- Insulating base of a three-pole 400 V, 144 A knife switch on an earthed steel panel.
- Datum: middle of the switch; x right, z up. Poles at x = −100, 0 and 100.
- Each pole has an upper contact with M5 holes 24 mm right of the pole, at z = 42 and 57. The lower contact is the same turned by 180°.
- The contacts' undersides must lie 20 mm off the panel, so that the bars bolted on them lie 24 mm off it; their feet are 4 mm thick and reach 12.5 mm past the screws.
- A limit switch, 22 × 60 mm, sits at x = −136, z = 2, with M5 holes 24 mm above and below.
- The panel can be threaded anywhere.
- Opening by hand pulls the upper contacts forward with 540 N in all.
- Live metal to earth: at least 5.5 mm. 300 a year.

One slab keeps all six contacts in line, and at 300 a year milling it from 20 mm phenolic laminate costs no tool. The thickness sets the height of the contacts directly.

The outline, 316 × 132 mm, takes in the limit switch on the left and leaves 9 mm from the outermost screw's centre to the edge.

Earth lies right behind, so the fourteen M5 holes are blind: 17 mm deep, with a 3 mm floor. A 16 mm screw through a 4 mm contact foot goes 12 mm in and ends 8 mm from the panel. Each upper contact pulls 180 N at its pole and pries on its foot's edge: 180 × 36.5 / 12.5 = 526 N on two such threads, or about 1.4 MPa of shear in the laminate.

Two 6.6 mm through holes at opposite corners, x = ±145 and z = ∓45, hold the slab to the panel clear of all live parts.

The part in CadQuery (millimetres):

```python
"""Switch base. Its back, which lies on the panel, is at z = 0; y here is the brief's z, and z here points forward."""

import cadquery as cq

SIDES = (-1, 1)
CLEAR = {4: 4.5, 5: 5.5, 6: 6.6, 8: 9, 10: 11, 12: 13.5, 16: 18}
SWITCH_X = 28
SWITCH_PITCH = 100
SWITCH_BASE_T = 20
SWITCH_POLES = [SWITCH_X + k * SWITCH_PITCH for k in (-1, 0, 1)]
SWITCH_SCREWS = [(s * 145, -s * 45) for s in SIDES]
HANDLE_SWITCH_AT = (-136, 2)
HANDLE_SWITCH_SCREWS = [(0, s * 24) for s in SIDES]
CONTACT_FOOT_X = 24
CONTACT_SCREW_Z = (42, 57)


def shifted(centres, holes):
    return [(x + u, z + v) for x, z in centres for u, v in holes]


screws = [(x - SWITCH_X + s * CONTACT_FOOT_X, s * z) for x in SWITCH_POLES for s in SIDES for z in CONTACT_SCREW_Z]

result = (
    cq.Workplane("XY")
    .box(2 * 158, 2 * 66, SWITCH_BASE_T, centered=(True, True, False))
    .edges("|Z")
    .fillet(5)
    .faces(">Z")
    .workplane(origin=(0, 0, SWITCH_BASE_T))
    .pushPoints(SWITCH_SCREWS)
    .hole(CLEAR[6])
    .faces(">Z")
    .workplane(origin=(0, 0, SWITCH_BASE_T))
    .pushPoints(screws + shifted([HANDLE_SWITCH_AT], HANDLE_SWITCH_SCREWS))
    .hole(5, SWITCH_BASE_T - 3)
)
```
